- Takes the force of a disc spring stack into a tool drawbar, and takes the release push from behind.
- Datum: the springs' rear end with no tool in. Distances run rearward.
- Springs: discs 20 mm outside, pressing rearward with 2.0 to 3.7 kN.
- Drawbar: M8×1 male thread, 10 mm long, its shoulder at the datum. Its 3 mm hole carries air forward to clean the tool taper; the air comes from behind, through the target nut.
- Shaft bore: 21 mm. The head slides 7.5 mm forward in it and centres the drawbar's rear.
- Stop bush: front face at 14 mm, bore 14.1 mm, 20 mm long. It halts the head when no tool is in.
- Target nut: M12×1 female thread from 43 to 51.5 mm. It tightens onto a shim, 5 × 10 mm, whose front face is at 52 mm.
- Release push through nut and shim: up to 5.9 kN, a million times.
- Speed 24,000 rpm; 1,500 a year.

Springs push this piece back and the release cylinder pushes it forward, so it is a piston-like head with a stiff tail. It is turned from 42CrMo4, then hardened and ground, because it slides and strikes a stop.

The head is 20.94 mm across and 14 mm long. With 0.03 mm a side in the shaft it keeps the drawbar central. Its rear face meets the stop bush. Two flats, 19 mm across, take a spanner at the spring end and still leave about 80% of the outer disc's rim supported.

The tail is 14 mm thick where it passes the stop bush, then carries the M12×1 thread behind a relief. It ends in a plain 10 mm tip at 52 mm, on which the shim lies flat. The tip is the weakest section: with its 4 mm air hole it has 66 mm², so 5,900 / 66 = 89 MPa.

The drawbar screws 10 mm into the front, and the 4 mm hole brings it the air from behind.

CAD program (CadQuery, mm):

```python
"""Drawbar head."""

import cadquery as cq

SEAT_EDGE = 0.2  # broken edges, kept small because narrow shoulders seat here
SPRING_BORE = 21
STACK_Z = 165.5
STACK_L = 91.25
GUIDE_L = 4
MIDDLE_Z = STACK_Z + STACK_L
HEAD_Z = MIDDLE_Z + GUIDE_L + STACK_L
HEAD_L = 14
HEAD_D = SPRING_BORE - 0.06
TAIL_D = 14
TAIL_END = 404
TARGET_Z = 395

BAR_THREAD = (8, 1)
TARGET_THREAD = (12, 1)
TAIL_L, TAIL_NECK, TAIL_TIP = TAIL_END - HEAD_Z, TARGET_Z - HEAD_Z - 3, 2
HEAD_FLATS = (19, 0, 6)

# (diameter, z) round the half section, rearward along the outside first
e = SEAT_EDGE
outline = [
    (HEAD_D - 2 * e, 0), (HEAD_D, e),
    (HEAD_D, HEAD_L - e), (HEAD_D - 2 * e, HEAD_L),
    (TAIL_D, HEAD_L),
    (TAIL_D, TAIL_NECK - e), (TAIL_D - 2 * e, TAIL_NECK),
    (10.4, TAIL_NECK), (10.4, TAIL_NECK + 2),
    (TARGET_THREAD[0], TAIL_NECK + 2),
    (TARGET_THREAD[0], TAIL_L - TAIL_TIP - e), (TARGET_THREAD[0] - 2 * e, TAIL_L - TAIL_TIP),
    (10, TAIL_L - TAIL_TIP),
    (10, TAIL_L - e), (10 - 2 * e, TAIL_L),
    (4 + 2 * e, TAIL_L), (4, TAIL_L - e),
    (4, 15), (7, 15),
    (7, 12), (BAR_THREAD[0], 12),
    (BAR_THREAD[0], e), (BAR_THREAD[0] + 2 * e, 0),
]

piece = (
    cq.Workplane("XZ")
    .polyline([(d / 2, z) for d, z in outline])
    .close()
    .revolve(360, (0, 0, 0), (0, 1, 0))
)

across, start, end = HEAD_FLATS
flats = (
    cq.Workplane("XY", origin=(0, 0, start))
    .pushPoints([(-across, 0), (across, 0)])
    .rect(across, 2 * across)
    .extrude(end - start)
)

result = piece.cut(flats)
```
